In a turning phone stand the motor rides in the column, and its shaft points down into the fixed base. This part ties the shaft to the base and holds down the bearing's inner ring.

Heights are from the bearing's upper face, on the axis.

- Shaft: 5 mm, with two flats 3 mm apart from 1.5 mm below the datum to 4.5 mm above. The motor is pushed in from above.
- Torque: 0.034 N m, both ways, without any play.
- Bearing: inner ring 17 to 19.9 mm across. The outer ring, from 20.3 mm, turns and must stay free.
- Base hub: its top is 0.1 mm below the datum. It has a 6.75 mm hole on the axis, which takes the shaft's end, three pilot holes for 2 x 8 mm screws at 6.3 mm radius, and between them three curved pockets at 6.45 mm radius, 1.6 mm wide and 50 degrees long between the centres of their round ends.
- A turning cover lies 4.9 mm above the datum.
- Yearly need: 60,000.

The main demand is a play-free grip on a shaft that is simply pushed in. Acetal, injection moulded, is tough and springy enough for small ribs that yield to the shaft.

The socket is 3.15 mm across its flats, so it slides on. Four ribs, 0.6 mm wide, stand in by enough to press 0.1 mm on each flat. Their sloping upper ends and a 0.3 mm chamfer lead the shaft in.

The disc is 19.6 mm across. It covers the inner ring and stays 0.35 mm clear of the outer one. Since the hub is 0.1 mm low, the three screws press the disc on the ring and not on the hub.

Three dogs, 1.4 mm wide and 1.5 mm deep, enter the pockets with 0.1 mm of play, and take the torque if the clamped faces ever slip. The disc is 3.4 mm thick, with the screw heads sunk 0.8 mm. A central collar rises to 4.3 mm, for more length on the flats, and clears the cover by 0.6 mm.

CAD program (build123d, mm):

```python
"""Drive coupling."""

import math
from build123d import *

DRAFT = 1.0
RIB_DRAFT = 0.6
CLEAR = 2.3
HEAD_ROOM = 4.3
FIT = 0.15  # the shaft's play in the socket: a side on the round, and in all across the flats
CRUSH_W = 0.6
CRUSH_GRIP = 0.1
HUB_SCREW_R, HUB_POCKET_R, HUB_POCKET_W, HUB_POCKET_ARC = 6.3, 6.45, 1.6, 50
COUPLING_D, COUPLING_T, COUPLING_SEAT, COUPLING_HUB, COUPLING_H = 19.6, 3.4, 2.6, 7.6, 4.3
FLAT_RIB_Y = 1.3  # two crush ribs press on each flat of the motor's shaft, so that it has no play
SHAFT_D = 5
FLATS = 3
FRONT = Plane.XZ
HUB_SCREWS = [tuple(Vector(HUB_SCREW_R, 0).rotate(Axis.Z, 120 * k))[:2] for k in range(3)]


def tan(degrees):
    return math.tan(math.radians(degrees))


def drafted(sketch, root, tip, plane=Plane.XY, draft=DRAFT, mode=Mode.ADD):
    """A rib, pad or pocket: the sketch lies at the root, and the sides lean in toward the tip."""
    for face in sketch.faces():
        face = face if face.normal_at().Z > 0 else -face
        solid = Solid.extrude_taper(face, (0, 0, abs(tip - root)), draft) if draft else Solid.extrude(face, (0, 0, abs(tip - root)))
        add((solid if (solid.center().Z > 0) == (tip > root) else solid.mirror(Plane.XY)).moved(plane.offset(root).location), mode=mode)


def posts(spots, d, root, tip, plane=Plane.XY, draft=RIB_DRAFT, mode=Mode.ADD):
    """Round bosses, d across at the tip."""
    high, way = abs(tip - root), plane.z_dir * (1 if root > tip else -1)
    places = [Plane(plane.from_local_coords((x, y, tip)), z_dir=way) for x, y in spots]
    add([Solid.make_cone(d / 2, d / 2 + high * tan(draft), high, p) if draft else Solid.make_cylinder(d / 2, high, p) for p in places], mode=mode)


def holes(spots, d, start, end, plane=Plane.XY):
    posts(spots, d, start, end, plane, 0, Mode.SUBTRACT)


def outline(points, radius=0):
    with BuildSketch(mode=Mode.PRIVATE) as sketch:
        with BuildLine():
            Polyline(*points, close=True)
        make_face()
        if radius:
            fillet(sketch.vertices(), radius)
    return sketch.sketch


def arcs(radius, width, angle, count, start=0):
    """Curved slots, evenly spaced round the origin."""
    with BuildSketch(mode=Mode.PRIVATE) as sketch:
        for k in range(count):
            SlotArc(Edge.make_circle(radius, start_angle=start + 360 * k / count - angle / 2, end_angle=start + 360 * k / count + angle / 2), width)
    return sketch.sketch


with BuildPart() as coupling:
    posts([(0, 0)], COUPLING_D - 0.1, 0, COUPLING_T, draft=DRAFT)
    posts([(0, 0)], COUPLING_HUB, COUPLING_T, COUPLING_H)
    drafted(arcs(HUB_POCKET_R, HUB_POCKET_W - 0.2, HUB_POCKET_ARC, 3, 60), 0, -1.5, draft=4)
    with BuildSketch():
        Circle(SHAFT_D / 2 + FIT)
        Rectangle(FLATS + FIT, 2 * SHAFT_D, mode=Mode.INTERSECT)  # the motor's shaft, with two flats
    extrude(amount=COUPLING_H, mode=Mode.SUBTRACT)
    chamfer(coupling.faces().sort_by(Axis.Z)[-1].inner_wires()[0].edges(), 0.3)
    crest, wall, top = FLATS / 2 - CRUSH_GRIP, (FLATS + FIT) / 2, COUPLING_H - 0.4
    for side in (-1, 1):
        rib = outline([(side * x, z) for x, z in ((crest, 0), (crest, top - 0.6), (wall + 0.1, top), (wall + 0.1, 0))])
        for y in (-FLAT_RIB_Y, FLAT_RIB_Y):
            drafted(rib, y - CRUSH_W / 2, y + CRUSH_W / 2, FRONT, 0)
    holes(HUB_SCREWS, CLEAR, 0, COUPLING_T)
    holes(HUB_SCREWS, HEAD_ROOM, COUPLING_SEAT, COUPLING_T)

result = coupling.part
```
